- Pivot for one swinging blade under a mower's cutting disc. The blade must turn freely about it, and fold back when it hits a stone.
- Blade: steel, 0.6 mm thick, with a 6.1 mm hole; it weighs 2.5 g.
- Disc: a brass insert with an M4 thread, 8 mm deep, flush with the disc's underside. The screw is driven up into it.
- Motion: 3,000 rpm, with the blade's centre of mass about 72 mm from the disc's axis.
- Owners change blades themselves, with a common key, from below.
- Wet grass, soil and grit.
- Needed: 300,000 a year, plus spares.

Spinning, the blade pulls with 0.0025 kg x 0.072 m x (314/s)² = 18 N, which is little for an M4. What matters is that tightening the screw never clamps the blade.

So the screw has a shoulder that seats on the insert: 5.8 mm across, which gives the blade's hole 0.3 mm of play, and 1.2 mm high, twice the blade's thickness. Grit can work its way out of that gap. The head is 10 mm across, to keep the blade on, and 2.4 mm high with a sloped edge toward the grass. Its socket takes a 3 mm hexagon key.

Below the shoulder the screw is 7 mm long, neck and thread together, and stays inside the 8 mm insert.

The thread can't be rolled right up to the shoulder: about one pitch, 0.7 mm, stays unformed and would jam in the insert before the shoulder seats. So there is a neck under the shoulder, 2.9 mm across and 1.5 mm long, cut before rolling; 5.5 mm of thread remain, enough for an M4 in brass. And a plain thread can shake loose, which would throw the blade. So the thread has a nylon locking patch, which the key can still undo. The patch wears with use, so new blades come with new screws.

At 300,000 a year heading from wire beats turning. Stainless 304 heads well and does not rust; head and shoulder hold 182 mm³, which is 19 mm of 3.5 mm wire, or 5.4 times its diameter. Two blows can upset about 4.5 diameters, so it takes a header with at least three to form head, shoulder and socket. Then the neck is cut, the thread is rolled, and the patch is put on last.

The model, in FreeCAD:

```python
"""Blade screw, drawn head up; in the mower its head points down. z = 0 is the shoulder's seat on the insert."""

import math
import FreeCAD as App
import Part
from FreeCAD import Vector

PIVOT_SHOULDER, PIVOT_HEAD, PIVOT_THREAD = (5.8, 1.2), (10, 2.4), (4, 7)  # the thread's length includes the neck; its nylon locking patch isn't drawn


def around(r, count, start=0):
    turns = [math.radians(start + 360 * k / count) for k in range(count)]
    return [(r * math.cos(a), r * math.sin(a)) for a in turns]


def outline(points):
    """A face bounded by a polygon."""
    return Part.Face(Part.makePolygon(points + points[:1]))


def section(points):
    """A half section (r, z) to revolve about z."""
    return outline([Vector(r, 0, z) for r, z in points])


PIVOT_SOCKET = (3, 1.6)  # across flats, depth
PIVOT_NECK = (2.9, 1.5)  # under the shoulder, where no thread can be rolled: diameter, length


def hexagon(flats, z0, z1):
    points = [Vector(x, y, z0) for x, y in around(flats / math.sqrt(3), 6, 30)]
    return outline(points).extrude(Vector(0, 0, z1 - z0))


def pivot_profile(thread=PIVOT_THREAD[0]):
    (shoulder, high), (head, thick), (neck, run), length = PIVOT_SHOULDER, PIVOT_HEAD, PIVOT_NECK, PIVOT_THREAD[1]
    return [(0, -length), (thread / 2 - 0.4, -length), (thread / 2, -length + 0.4), (thread / 2, -run), (neck / 2, -run), (neck / 2, 0), (shoulder / 2, 0), (shoulder / 2, high), (head / 2, high),
            (head / 2, high + thick / 2), (head / 2 - 1.5, high + thick), (0, high + thick)]


top = PIVOT_SHOULDER[1] + PIVOT_HEAD[1]
screw = section(pivot_profile()).revolve(Vector(0, 0, 0), Vector(0, 0, 1), 360)
screw = screw.cut(hexagon(PIVOT_SOCKET[0], top - PIVOT_SOCKET[1], top))

result = screw
Part.show(result)
```
